The speed controller of each drone rotor lives in a bay that opens downward, and this lid closes it. From the rotor's axis, x outward, the bay's rim runs from x = -46 to a round nose of radius 58, and is 58 mm wide. The opening within it is 47 mm wide, and cooling slots, which should stay open to the air, cut the rim's sides in to y = ±25. M3 screws enter it from below at (-39, ±20) and (33, ±20). A soft foam gasket, 2 mm thick, lies between and should be squeezed by about a third.

The potted controller, 44 x 36 mm, centred at x = -11, is glued on the lid's inner face and sheds its heat there. On the outside, at the axis, some lids carry a spray nozzle on a 25 mm round socket, pulled up by one M5 screw; the nozzle hangs about 230 mm down and must not turn. Air and spray wash over the lid. All lids are to be alike, 1,200 a year.

The lid is a heat path first, so it is 6061 aluminium, milled and anodised. The plate is 2.5 mm thick and 52 mm wide, and follows the bay's nose. Three fins, 84 mm long and 2.5 mm high, run along the outside under the controller.

Foam alone would let the screws pull the lid down unevenly. Four bosses, 1.3 mm high, stand round the screw holes and stop it there: the 2 mm gasket is squeezed by 35% at every corner.

At the axis a round pad, 25 mm across and level with the fins, seats the nozzle's socket. An oblong pilot of about 16 x 12 mm stands 2 mm proud of it. It centres the socket and keeps it from turning, which a single screw can't do. Plate, pad and pilot together give the M5 thread 7 mm. Lids without a nozzle keep the same features, so there is one part to make and stock.

CAD program (CadQuery, mm):

```python
"""Controller cover. Closes the bay and cools the controller; z = 0 is its inner face."""

import math
import cadquery as cq

SIDES = (1, -1)
CLEAR = {3: 3.4, 4: 4.5, 5: 5.5}  # clearance holes
EASE = 2.2
POD_START = -46
NOSE_R = 58
POD_CORNER = 6
COVER_SCREWS = [(x, s * 20) for x in (-39, 33) for s in SIDES]
COVER_W = 52
COVER_T = 2.5
COVER_FINS = (-10, 0, 10)
COVER_FIN_H = 2.5
COVER_PAD = 25
COVER_PILOT = (16, 12)
GASKET_GAP = 1.3
COVER_STOP = 5.6  # bosses round the screws limit the gasket's squeeze


def pod_plate(wide, start, nose_r, corner, thick):
    """A bar from start to the round nose."""
    nose_x = math.sqrt(nose_r**2 - (wide / 2) ** 2)
    return (
        cq.Workplane("XY")
        .moveTo(start, -wide / 2)
        .lineTo(nose_x, -wide / 2)
        .threePointArc((nose_r, 0), (nose_x, wide / 2))
        .lineTo(start, wide / 2)
        .close()
        .extrude(-thick)
        .edges("|Z")
        .edges(">X")
        .fillet(corner)
    )


PAD_DROP, PILOT_H = COVER_T + COVER_FIN_H, 2  # from the cover's face to the seat of the nozzle socket

# the corners between pad and fins, which a cutter leaves round
pad_corners = cq.selectors.BoxSelector(
    (-COVER_PAD, -COVER_PAD, -PAD_DROP - 1), (COVER_PAD, COVER_PAD, 0)
)
fins = (
    cq.Workplane("XY", origin=(0, 0, -COVER_T))
    .circle(COVER_PAD / 2)
    .extrude(-COVER_FIN_H)
    .union(
        cq.Workplane("XY", origin=(0, 0, -COVER_T))
        .pushPoints([(0, y) for y in COVER_FINS])
        .slot2D(84, 2)
        .extrude(-COVER_FIN_H)
    )
    .edges("|Z")
    .edges(pad_corners)
    .fillet(EASE)
)

# oblong, to key the nozzle socket
pilot = (
    cq.Workplane("XY", origin=(0, 0, -PAD_DROP))
    .slot2D(*(size - 0.1 for size in COVER_PILOT))
    .extrude(-PILOT_H)
)

stops = cq.Workplane("XY").pushPoints(COVER_SCREWS).circle(COVER_STOP / 2).extrude(GASKET_GAP)

cover = (
    pod_plate(COVER_W, POD_START, NOSE_R, POD_CORNER, COVER_T)
    .union(fins)
    .union(pilot)
    .union(stops)
    .copyWorkplane(cq.Workplane("XY", origin=(0, 0, GASKET_GAP)))
    .pushPoints(COVER_SCREWS)
    .hole(CLEAR[3])
    .pushPoints([(0, 0)])
    .hole(5)
)

result = cover
```
